Oil creeps up the shaft of a small fan and would be flung out. This ring closes the bearing tube and returns the oil. Datum: the bearing's top face, z = 0; mm.

- Tube: glass-filled PBT, bore Ø7.12 at z 0, widening evenly to Ø7.20 at its mouth, z 1.6.
- Bearing: porous bronze, its end face flat out to Ø6.3. The ring also keeps it from climbing out.
- Shaft: Ø2.985, turning at about 900 rpm. It must not be touched.
- The rotor's hub turns 0.7 above the tube's mouth, so nothing may stand proud.
- Fixed for life; the oil must not loosen it.
- 100,000 a year.

I mould the ring in glass-filled PBT, the same as the tube, so that both grow alike and the oil does not attack it. It is glued in.

It fills the mouth's full height of 1.6 mm and ends flush. The outside tapers from 7.02 to 7.08 mm, which leaves about 0.05 mm all round for glue. Its lower edge is rounded to lead it in.

The lid is 1 mm thick with a 3.5 mm hole, 0.26 mm clear of the shaft on each side. Under it a pocket, 5.1 mm across and 0.6 mm deep, opens onto the bearing's end. Oil that leaves the shaft collects there and can soak back into the bronze. The rim round the pocket stands on the bearing and holds it down.

The gate sits on the free top face, so the glued rim stays smooth. That face is flush with the mouth, so on the flat of it the gate's stub, some 0.2 mm high, would stand proud. The gate therefore sits in a dimple, 1 mm across and 0.3 mm deep, centred 2.65 mm from the axis, and its stub ends 0.1 mm below the face; 0.7 mm of the lid is left under it.

The part in CadQuery (millimetres):

```python
"""Oil retainer."""

import cadquery as cq

TUBE_H = 14.6
TUBE_MOUTH = 7.2
SHOULDER_Z = 4.8
LOCK_T = 0.2
BEARING_L = 8
GLUE = 0.12
GATE_R = 2.65  # from the axis to the gate
DIMPLE_D = 1
DIMPLE_DEPTH = 0.3
BEARING_Z = SHOULDER_Z + LOCK_T

r, h = (TUBE_MOUTH - GLUE) / 2, TUBE_H - BEARING_Z - BEARING_L

result = (
    cq.Workplane("XZ")
    .polyline([(r - 1, 0), (r - 0.03, 0), (r, h), (1.75, h), (1.75, h - 1), (r - 1, h - 1)])
    .close()
    .revolve(360, (0, 0, 0), (0, 1, 0))
    .faces("<Z")
    .edges(cq.selectors.RadiusNthSelector(-1))
    .fillet(0.2)
    # dimple that sinks the gate's stub below the top face
    .faces(">Z")
    .workplane()
    .moveTo(GATE_R, 0)
    .circle(DIMPLE_D / 2)
    .cutBlind(-DIMPLE_DEPTH)
)
```
